- 2,400 a year, for the sprung drive wheels of an indoor robot.
- It ends the wheel's upward travel softly: first touch at 14 mm of wheel rise, still yielding at 20 mm (a door sill) and at 24 mm, where metal meets metal.
- It sits on a vertical post, 9.525 mm in diameter up to 156 mm above the floor plate and M8 beyond.
- Above it is a fixed spring seat, whose lower face is 169.7 mm above the plate.
- Below it the wheel's arm rises, with a slot for the post, 11 mm wide and 40 mm long. The arm's top reaches 87.9 mm at first touch, 99 mm on the sill and 108 mm at the metal stop.
- A coil spring of 19.6 mm bore and 2.2 mm wire, 181 mm long when free and 110 mm as fitted, surrounds it and must not be rubbed.
- It must stay up on the post when the arm drops away.

First touch fixes the length: 169.7 - 87.9 = 81.7 mm after rounding, filling the whole space between seat and arm. Using all of it keeps the strain low. Three nylon rings take 15 mm of it, which leaves 66.7 mm of rubber. The sill squeezes that 11 mm, or 17%, and the metal stop 20 mm, or 30%.

Natural rubber suits a buffer that is struck often and recovers fully. A plain sleeve is enough as a buffer, so its three lengths are sawn from 15 x 9 mm tube and need no mould. The rings are turned.

The 9 mm bore is half a millimetre under the post, so friction holds the sleeve up. The outside has to allow for bulging: rubber keeps its volume, so at 30% squeeze the 15 mm grows to about 17.2 mm. That would clear the 19.6 mm spring by 1.2 mm all round if the spring stood straight.

It doesn't. Its free length is 8.3 times its mean diameter of 21.8 mm, so even between flat ends it bows at about 33 mm of squeeze, and it is fitted with 71 mm. An undivided sleeve would therefore rub the spring, even at rest. So the sleeve is divided into three lengths of 22.2 mm, each with a nylon ring glued under it, 19 mm outside, 10 mm inside and 5 mm thick. The rings guide the spring, and the lowest one bridges the arm's slot. Between two rings lie at most 50 mm of the spring's free length, at first touch. Up to 2.63 mean diameters, or 57 mm, a spring doesn't bow at any squeeze. Below the lowest ring lie at most 70 mm, when the wheel hangs; they would bow at about 34% squeeze, and have 24% there.

The rings have 0.2 mm of play round the post and 0.3 mm in the spring, so the spring can lean 0.5 mm and still clears the rubber by 0.7 mm at the metal stop. Rubber of 16 mm would grow to 18.5 mm there, and clear it by less than 0.1 mm.

The arm slopes where it meets the lowest ring, and lifts it by one edge. A chamfer of 1.5 mm brings that edge from 7.7 to 5.8 mm off the post's axis. The ring would then jam on the post only from a friction coefficient of 5 / (2 x 5.8) = 0.43, against 0.32 without the chamfer; dry nylon on steel has about 0.3.

The spring still slides on the rings, so the need that it must not be rubbed is not met to the letter. So slender a spring has to lean on something, and nylon wears before steel does.

The model, in FreeCAD, with rubber and rings drawn in one:

```python
"""Bump stop. Its lower end lies on z = 0. AXLE_Z, PIVOT_Z, ARM_TOP and BUMP_STOP_Z count from the ground, 36.35 mm below the floor plate's top."""

import math
import FreeCAD as App
import Part
from FreeCAD import Vector


def tan(degrees):
    return math.tan(math.radians(degrees))


def cos(degrees):
    return math.cos(math.radians(degrees))


def sin(degrees):
    return math.sin(math.radians(degrees))


WHEEL_D = 140
AXLE_Z = WHEEL_D / 2
ARM_NOSE = 9
ARM_REACH = 100
SPRING_Y = 55
ARM_TILT, ARM_TOP = 15, 100  # the pivot lies as low as the floor plate allows, so that thrust and braking change the tyre's load little
AXLE_FLATS = 13
CLAMP_GAP = 0.5
ARM_LOW = CLAMP_GAP - AXLE_FLATS / 2
PIVOT_UP = ARM_LOW + ARM_NOSE
PIVOT_Y = -ARM_REACH * cos(ARM_TILT) - PIVOT_UP * sin(ARM_TILT)
PIVOT_Z = AXLE_Z - ARM_REACH * sin(ARM_TILT) + PIVOT_UP * cos(ARM_TILT)
SPRING_L = 110
SEAT_PILOT_H = 4
BUMP = 8.5
BUMP_STOP_D = 15
STOP_BORE = 9
RINGS, RING_D, RING_BORE, RING_T, RING_CHAMFER = 3, 19, 10, 5, 1.5  # nylon; they keep the spring off the rubber
BUMP_STOP_Z = PIVOT_Z + (SPRING_Y - PIVOT_Y + 6) * tan(BUMP) + (ARM_TOP - PIVOT_Z) / cos(BUMP)
BUMP_STOP_L = ARM_TOP + SPRING_L - SEAT_PILOT_H - BUMP_STOP_Z
outside = BUMP_STOP_D
bore = STOP_BORE
length = BUMP_STOP_L

ring = Part.makeCylinder(RING_D / 2, RING_T)
rims = [e for e in ring.Edges if e.BoundBox.ZMax < 0.01]
ring = ring.makeChamfer(RING_CHAMFER, rims)  # the lower edges, so that the sloping arm doesn't jam the lowest ring on the post
ring_bore = Part.makeCylinder(RING_BORE / 2, RING_T)

places = [Vector(0, 0, k * length / RINGS) for k in range(RINGS)]  # a ring is glued under each length of rubber
tube = Part.makeCylinder(outside / 2, length)
tube = tube.multiFuse([ring.translated(p) for p in places]).removeSplitter()
tube = tube.cut(Part.makeCylinder(bore / 2, length))
for p in places:
    tube = tube.cut(ring_bore.translated(p))

result = tube.removeSplitter()
Part.show(result)
```
